Chips and cutting oil fall from a lathe's bed into a basket over the oil tank. The oil runs through; the operator pulls the basket out to the front and empties it. Datum: the machine's left front corner at the floor; x right, y back, z up, in mm.
- Chips fall from an opening at x 1110–1240, y 415–895.
- Two runners, 3 thick, with tops at z 300: x 880–883 and 1239–1242. The tank's front wall, y 235, is just as high.
- Tank's inside: x 43–1382, y 238–932.
- Room: x 850–1270, y 200–914, z 300–475. Behind it ends a gutter that drips into the tank.
- Oil: up to 63 l/min. A screen further on catches fine chips.
- Load: 25 kg of wet chips, steel, with sharp edges.
- 300 a year.

A long night's chips need volume, so the basket fills most of its room: 402 x 684 and 145 high, about 38 litres. It reaches 14 mm behind the chip opening and stays 30 mm below the top of its room, so that it slides out freely.

It is one blank of 2 mm DC01 with four sides bent up and a pocket welded in, zinc plated because paint would be scraped off by chips and runners. Between the runners the floor spans 356 mm. With 250 N spread over it, 250 × 356/8 = 11 N m act on about 407 mm³ between the holes, or 27 N/mm².

The floor has 117 holes of 5 mm, together 2,300 mm². Under 30 mm of oil they pass 0.6 × 2,300 mm² × 0.77 m/s = 1.06 l/s, which is the full 63 l/min while they are clear. All of them lie inside the tank's walls and beside the runners. A rounded slot of 120 x 34 in the front is the grip.

The front two corners stand at y 225–230, before the tank's wall: open by 4 mm, each would let about 2 l/min run down outside the tank under 30 mm of oil. So above the bends the sides are 3 mm longer there and meet, and both corners are welded oil-tight from floor to rim before plating. The rear two stay open, as they drip into the tank.

Behind the grip a closed pocket of 2 mm sheet is welded in oil-tight, 136 wide, 50 high and 40 deep inside. Without it fingers would meet sharp edges in a full basket, and oil that rises 90 mm over blocked holes would run out in front of the tank.

With the pocket, such oil rises on to the rim, and would still run over the front. So the left side has a notch in the middle of its rim, 400 long and 20 deep. It stands over the tank, and 248 mm from the falling chips; on the right, at 20 mm, their heap would block a notch. The full 63 l/min stands 13 mm high in the notch, as 0.6 × 2/3 × 0.4 m × √(2 × 9.81 m/s²) × (0.013 m)^1.5 = 1.05 l/s, and falls into the tank.

The model, in FreeCAD:

```python
"""Chip basket."""

import math
import FreeCAD as App
import Part
from FreeCAD import Vector

SHEET = 2
TANK_Y0 = 235
TANK_Z1 = 300
CHIP_Y1 = 895
BASKET_X0 = 860
BASKET_X1 = 1262
BEND = 2 * SHEET  # outside radius
HEIGHT = 145


def lip(a, b):
    """A lip bent up along the floor's edge from a to b, 1 short at each end."""
    along = (b - a).normalize()
    out = along.cross(Vector(0, 0, 1))
    start = a + along

    def at(u, v):
        return start + out * u + Vector(0, 0, v)

    def on_bend(r):
        return at(r * math.sin(math.pi / 4), BEND - r * math.cos(math.pi / 4))

    section = Part.Wire([
        Part.Arc(at(0, 0), on_bend(BEND), at(BEND, BEND)).toShape(),
        Part.LineSegment(at(BEND, BEND), at(BEND, HEIGHT)).toShape(),
        Part.LineSegment(at(BEND, HEIGHT), at(SHEET, HEIGHT)).toShape(),
        Part.LineSegment(at(SHEET, HEIGHT), at(SHEET, BEND)).toShape(),
        Part.Arc(at(SHEET, BEND), on_bend(SHEET), at(0, SHEET)).toShape(),
        Part.LineSegment(at(0, SHEET), at(0, 0)).toShape(),
    ])
    return Part.Face(section).extrude(along * ((b - a).Length - 2))


def seam(x, inner_x):
    """A front corner, closed from floor to rim by the longer ends of its sides and their weld."""
    size = BEND + 1
    post = Part.makeBox(size, size, HEIGHT, Vector(x, TANK_Y0 - 10, TANK_Z1))
    inside = Part.makeBox(size - SHEET, size - SHEET, HEIGHT, Vector(inner_x, TANK_Y0 - 10 + SHEET, TANK_Z1 + SHEET))
    return post.cut(inside)


# Slides on two runners under the chip opening
x0, x1 = BASKET_X0 + BEND, BASKET_X1 - BEND
y0, y1 = TANK_Y0 - 10 + BEND, CHIP_Y1 + 14 - BEND
corners = [Vector(x, y, TANK_Z1) for x, y in [(x0, y0), (x1, y0), (x1, y1), (x0, y1)]]
floor = Part.makeBox(x1 - x0, y1 - y0, SHEET, corners[0])
lips = [lip(corners[k], corners[(k + 1) % 4]) for k in range(4)]
seams = [seam(BASKET_X0, BASKET_X0 + SHEET), seam(BASKET_X1 - BEND - 1, BASKET_X1 - BEND - 1)]

# Closed pocket behind the grip; it keeps fingers from the chips, and oil from the grip
pocket = Part.makeBox(136 + 2 * SHEET, 40 + SHEET, 50 + 2 * SHEET, Vector(993 - SHEET, TANK_Y0 - 10 + SHEET, TANK_Z1 + 82 - SHEET))
pocket = pocket.cut(Part.makeBox(136, 40, 50, Vector(993, TANK_Y0 - 10 + SHEET, TANK_Z1 + 82)))
piece = floor.multiFuse(lips + seams + [pocket]).removeSplitter()

holes = [Part.makeCylinder(5 / 2, SHEET, Vector(x, y, TANK_Z1))
         for x in range(900, 1240, 40) for y in range(275, 890, 50)]

grip = Part.makeBox(120, SHEET, 34, Vector(1001, TANK_Y0 - 10, TANK_Z1 + 90))
grip = grip.makeFillet(16, [e for e in grip.Edges if abs(e.Length - SHEET) < 1e-6])

# Lets oil that rises over blocked holes fall into the tank
notch = Part.makeBox(SHEET, 400, 20, Vector(BASKET_X0, 367, TANK_Z1 + HEIGHT - 20))

result = piece.cut(holes + [grip, notch])
Part.show(result)
```
